Corner leg of a low patio table, welded into an end frame. Datum: centre of the leg's lower end; x along the table, y towards its inside, z up.

- Top bar: rectangular tube, 80 (x) by 20 (z), wall 1.5 mm, its upper face at z = 404. It runs inwards from y = -10, and its end is cut at 45° from (y -10, z 404) to (y 10, z 384).
- Bracket: a flat steel web, 16 wide and 4 thick, on the face at x = 40. Two M6 x 15 bolts hold it at y = 0.5, z = 348 and 380, and reach 9.4 mm past that face.
- A rail's end, 20 x 80, closes on the same face from z = 324 to 404, so nothing may stand proud there.
- Foot cap: 80 x 20 shoulder at z = 0, with two plugs 18 mm up inside.
- Loads: 100 N sideways at the floor, 8 mm below the datum; 300 N upright.
- Rain, frost and sun. No fastener may show outside.
- 20,000 a year.

The leg has to continue the top bar round the corner, so I use the same 80 x 20 x 1.5 tube in 6063-T6. Equal walls weld evenly, and the open lower end vents the weld and takes the plugs.

The top is sawn at 45°, leaving the outer face 404 mm long and the inner 384 mm. Crosswise, the snag gives 100 x 402 = 40,200 N mm at the mitre; over a section modulus of 2,180 mm³ that is 18 MPa, well under the 65 MPa or so of weld-softened metal.

A 1.5 mm wall is too thin to tap for M6, so the bracket's bolts go into rivet nuts. Their holes are 9.2 mm, which leaves 9.04 mm after an 80 micron powder coat. A 90° countersink, 10.2 mm across, lets the nut heads lie flush, so web and rail can close on the face. Both holes are drilled in a jig after welding, then the frame is coated.

The part in CadQuery (millimetres):

```python
"""Left leg."""

import cadquery as cq

HEIGHT = 412
TUBE_W, TUBE_T = 80, 20
TUBE_WALL = 1.5
EDGE_R = 1  # outside corners of all extrusions
RAIL_Z = HEIGHT - TUBE_W / 2
NUT_HEAD_D = 10
COAT_ROOM = 0.2  # on a diameter, for the powder coat
NUT_HOLE, NUT_SINK, SINK_ANGLE = 9 + COAT_ROOM, NUT_HEAD_D + COAT_ROOM, 90  # 9 +0.1 once coated
BRACKET_PLAY = 1
BRACKET_Y = BRACKET_PLAY / 2  # inward of the rail's axis, so that the bracket lies on the rail's inner wall
WEB_HOLE_Z = 16
FOOT_H = 8
LEG_L = HEIGHT - FOOT_H

hand = 1

bore = cq.Workplane("XY").rect(TUBE_W - 2 * TUBE_WALL, TUBE_T - 2 * TUBE_WALL).extrude(LEG_L)

# 45 degree mitre at the top
mitre = (
    cq.Workplane("YZ", origin=(-TUBE_W, 0, 0))
    .polyline([
        (-TUBE_T, LEG_L + TUBE_T / 2),
        (TUBE_T, LEG_L - 3 * TUBE_T / 2),
        (TUBE_T, LEG_L + TUBE_T / 2),
    ])
    .close()
    .extrude(2 * TUBE_W)
)

leg = (
    cq.Workplane("XY")
    .rect(TUBE_W, TUBE_T)
    .extrude(LEG_L)
    .edges("|Z")
    .fillet(EDGE_R)
    .cut(bore)
    .cut(mitre)
)

web = cq.Plane(
    origin=(hand * TUBE_W / 2, BRACKET_Y, RAIL_Z - FOOT_H),
    xDir=(0, 0, 1),
    normal=(hand, 0, 0),
)
leg = (
    leg.copyWorkplane(cq.Workplane(web))
    .pushPoints([(-WEB_HOLE_Z, 0), (WEB_HOLE_Z, 0)])
    .cskHole(NUT_HOLE, NUT_SINK, SINK_ANGLE, depth=TUBE_WALL)  # rivet nuts
)

result = leg
```
